The front body of a small lunar rover needs a floor that closes its underside and supports an electronics tray. Measure x from the centre line, y from the front beam's rear edge, and z up from the beams' undersides.

- The beams' facing edges lie at y = 0 and 209.
- Side frames, 6 mm thick, stand at x = ±92 with their lower edges at z = 8. M3 threads open downward in them at y = 20, 105 and 190.
- An aluminium tray, 2 mm thick and 189.4 wide, is clamped under the frames from y = 2.5 to 206.5. It has M3 clearance holes at (±70, 36) and (±60, 193). It should lose little heat downward.
- Steered wheels pass 98.8 from the centre line at z = 0.
- A cover over each middle wheel's drive stands beside the floor's rear corner: from x = ±95.4 outward, from y = 206.5 rearward, and down to z = 2.
- A rock may press upward with 100 N.
- Sand, and vacuum at times. Two a year.

The tray's underside is at z = 6, so the floor is a 6 mm plate. Phenolic laminate conducts heat poorly and is milled from sheet without tooling. The plate is 194 wide, which covers the frames' edges and leaves 1.8 mm to the steered wheel, and 208.8 ± 0.1 long, to close the gap between the beams. At 209, as long as the gap itself, it would have no play to go in, so 0.1 mm is left at each end.

A recess 176 wide and 1.5 deep runs the full length. The tray then rests only on two 9 mm rims and four 9 mm pads, so little heat crosses. Each pad holds an M3 thread through the full 6 mm, for the tray's screws. Six 3.4 holes in the rims pass screws up into the frames.

If a rock loads only a 60 mm strip across the 184 span, bending is 100 × 184 / 4 = 4,600 N·mm. In the 4.5 mm web that is 4,600 / 203 = 23 MPa, low for this laminate. The two rear corners step in by 2 mm over the last 6 mm, to clear the drive covers: the plate ends flush with the frame's outer face, 0.4 mm from the cover. Corners simply cut off by 5 mm would clear the covers too, but behind the tray's end each cut would reach up to 3 mm in under the frame and leave a hole of some 4 mm² for sand. Each step begins with a 45° slope, which keeps small the radius that a round cutter leaves in the inner corner: a 6 mm cutter's ends ahead of the cover.

The model, in build123d:

```python
"""Front floor. Here y counts from the front axle, 35 mm ahead of the brief's y = 0."""

from build123d import *

AXLE_PITCH = 275
HINGE_Y = 53
HINGE_GAP = 17
CLEARANCE = {2: 2.4, 2.5: 2.9, 3: 3.4, 4: 4.5}
END_BEAM, MIDDLE_BEAM = (-32, 35), (-31, 25)  # front and back edge, from the axle
FLOOR_T, FLOOR_HALF, FLOOR_PLAY = 6, 97, 0.1  # the play is at each end, between the beams
FLOOR_RECESS, FLOOR_PAD = (88, 1.5), 9  # a tray lies on the floor's rims and pads
FRAME_X = 92
FRAME_T = 6
FRAME_OUT = FRAME_X + FRAME_T / 2
BULKHEAD_T = 8
REAR_END = AXLE_PITCH - HINGE_Y - HINGE_GAP - BULKHEAD_T
FLOOR_END = dict(front=AXLE_PITCH + MIDDLE_BEAM[0], rear=REAR_END)
FLOOR_SCREWS = dict(front=(55, 140, 225), rear=(55, 120, 180))
TRAY_SCREWS = dict(front=[(70, 71), (-70, 71), (60, 228), (-60, 228)], rear=[(70, 71), (-70, 71), (70, 184), (15, 184)])
BATTERY = (76, 68, 38)
BATTERY_AT = (-42, 146)
STRAP_SCREWS = [(s * 13, t * (BATTERY[1] / 2 + 7.5)) for s in (1, -1) for t in (1, -1)]
UP = Vector(0, 0, 1)
UNDER = (Align.CENTER, Align.CENTER, Align.MAX)


def mirrored(half):
    """A closed outline from its right half."""
    return [*half, *[(-x, y) for x, y in reversed(half)]]


def slab(points, thickness, plane=Plane.XY, rounded=(), mode=Mode.ADD):
    """Extrudes an outline; rounded lists (corner, radius)."""
    with BuildSketch(plane) as outline:
        Polygon(*points, align=None)
        for corner, radius in rounded:
            fillet(outline.vertices().sort_by_distance((*corner, 0))[0], radius)
    extrude(outline.sketch, thickness, dir=plane.z_dir, mode=mode)


def holes(points, out, d, depth, lead=0):
    """Holes from their mouths at points; out is the normal of the face."""
    with Locations(*[Plane(p, z_dir=out) for p in points]):
        Cylinder(d / 2, depth, align=UNDER, mode=Mode.SUBTRACT)
        if lead:
            Cone(d / 2, d / 2 + lead, lead, align=UNDER, mode=Mode.SUBTRACT)


def at_z(points, z):
    return [(x, y, z) for x, y in points]


def both_sides(points):
    return [(s * x, *rest) for x, *rest in points for s in (1, -1)]


def tray_screws(box):
    return TRAY_SCREWS[box] + [(BATTERY_AT[0] + x, BATTERY_AT[1] + u) for x, u in STRAP_SCREWS if box == "rear"]


box = "front"

half, deep = FLOOR_RECESS
start, end = END_BEAM[1] + FLOOR_PLAY, FLOOR_END[box] - FLOOR_PLAY
with BuildPart() as plate:
    # Beside the drive covers the plate steps in to the frames' outer faces
    slab(mirrored([(FLOOR_HALF, start), (FLOOR_HALF, end - 6), (FRAME_OUT, end - 4), (FRAME_OUT, end)]), FLOOR_T)
    with BuildSketch(Plane.XY.offset(FLOOR_T)):
        Rectangle(2 * half, FLOOR_END[box], align=(Align.CENTER, Align.MIN))
        with Locations(*tray_screws(box)):
            Circle(FLOOR_PAD / 2, mode=Mode.SUBTRACT)
    extrude(amount=-deep, mode=Mode.SUBTRACT)
    holes(both_sides([(FRAME_X, u, FLOOR_T) for u in FLOOR_SCREWS[box]]), UP, CLEARANCE[3], FLOOR_T)
    holes(at_z(tray_screws(box), FLOOR_T), UP, 3, FLOOR_T)

result = plate.part
```
